In some installations a cabinet's neutral must be tied to earth, in others not. This link makes the tie and is taken off where it isn't wanted.

Datum: the neutral stud's axis and the neutral bar's front face.

- Neutral bar: 80 mm wide, 10 mm thick, with one M12 stud pointing forward. Its washer is 30 mm across.
- Earth bar: front face 101.5 mm further back, 50 mm wide, centred 72 mm to the right. Two M10 studs point forward, 13 mm above and below the datum; their washers are 25 mm across.
- The link goes on and comes off from the front, with both bars in place.
- The bars can be a millimetre out of line.
- Between its joints it must conduct like 152 mm² of copper or better.
- Damp air; tinned faces on both bars.
- 400 a year.

Both sets of studs point forward, so a Z-shaped strap can drop onto them and be held by nuts in front. It is laser cut from 4 mm ETP copper, bent twice and tinned.

At 50 mm wide it has 200 mm² between its joints, against the 152 asked. The holes cut that to 143 mm² at the neutral stud and 112 across the earth pair, but there the current is already passing into the bars.

The web running back stands 5 mm clear of the neutral bar's edge. With a 4 mm inside radius, the bend then starts 1 mm past the edge and the joint face lies flat.

The rear foot reaches 16 mm past the earth studs, enough for their 25 mm washers. Holes of 14.3 mm on M12 and 11 mm on M10 give about 1.1 and 0.5 mm of float, which takes up the bars' misalignment.

The part in OpenSCAD (millimetres):

```openscad
// Bonding strap. Bonds the case to the neutral (NEC 250.92). It is unbolted from the front where the cabinet follows the service disconnect.

$fn = 96;
eps = 0.1;

BODY_T = 2.5;  // 12 gauge in the nearest stock sheet
DEPTH = 305;
GUTTER_EDGE = 3;
BACK = GUTTER_EDGE + DEPTH;
BUS_Y = 200;
POLE_PITCH = 228;
POLES = [for (k = [0:3]) (k - 1.5) * POLE_PITCH];  // neutral, then the three phases
NEMA_HOLE = 14.3;
EARTH_W = 50;
EARTH_T = 4;
EARTH_X = -270;
EARTH_HOLE = 11;
EARTH_PITCH = 26;
STRAP_LAP = 20;
STRAP_WEB = 49;
STRAP_TOE = 16;

foot = BACK - BODY_T - 2 * EARTH_T - BUS_Y;
studs = EARTH_X - POLES[0];

// Points of an arc about c, from angle a to angle b
function arc(c, r, a, b, n = $fn / 4) =
    [for (i = [0:n]) let (w = a + (b - a) * i / n) c + r * [cos(w), sin(w)]];

// Section of the strap: lap, web and toe, with inside radius r
module section(t, r) {
    lap_bend = [STRAP_WEB - t - r, r];
    toe_bend = [STRAP_WEB + r, foot - r];
    polygon(concat(
        [[-STRAP_LAP, -t]],
        arc(lap_bend, r + t, -90, 0),
        arc(toe_bend, r, 180, 90),
        [[studs + STRAP_TOE, foot], [studs + STRAP_TOE, foot + t]],
        arc(toe_bend, r + t, 90, 180),
        arc(lap_bend, r, 0, -90),
        [[-STRAP_LAP, 0]]
    ));
}

// Hole through a sheet t thick whose low face is at y = 0
module hole(d, t) {
    translate([0, t / 2, 0])
        rotate([90, 0, 0])
            cylinder(d = d, h = t + 2 * eps, center = true);
}

module strap() {
    difference() {
        linear_extrude(height = EARTH_W, center = true)
            section(EARTH_T, EARTH_T);
        translate([0, -EARTH_T, 0])
            hole(NEMA_HOLE, EARTH_T);
        for (s = [1, -1])
            translate([studs, foot, s * EARTH_PITCH / 2])
                hole(EARTH_HOLE, EARTH_T);
    }
}

strap();
```
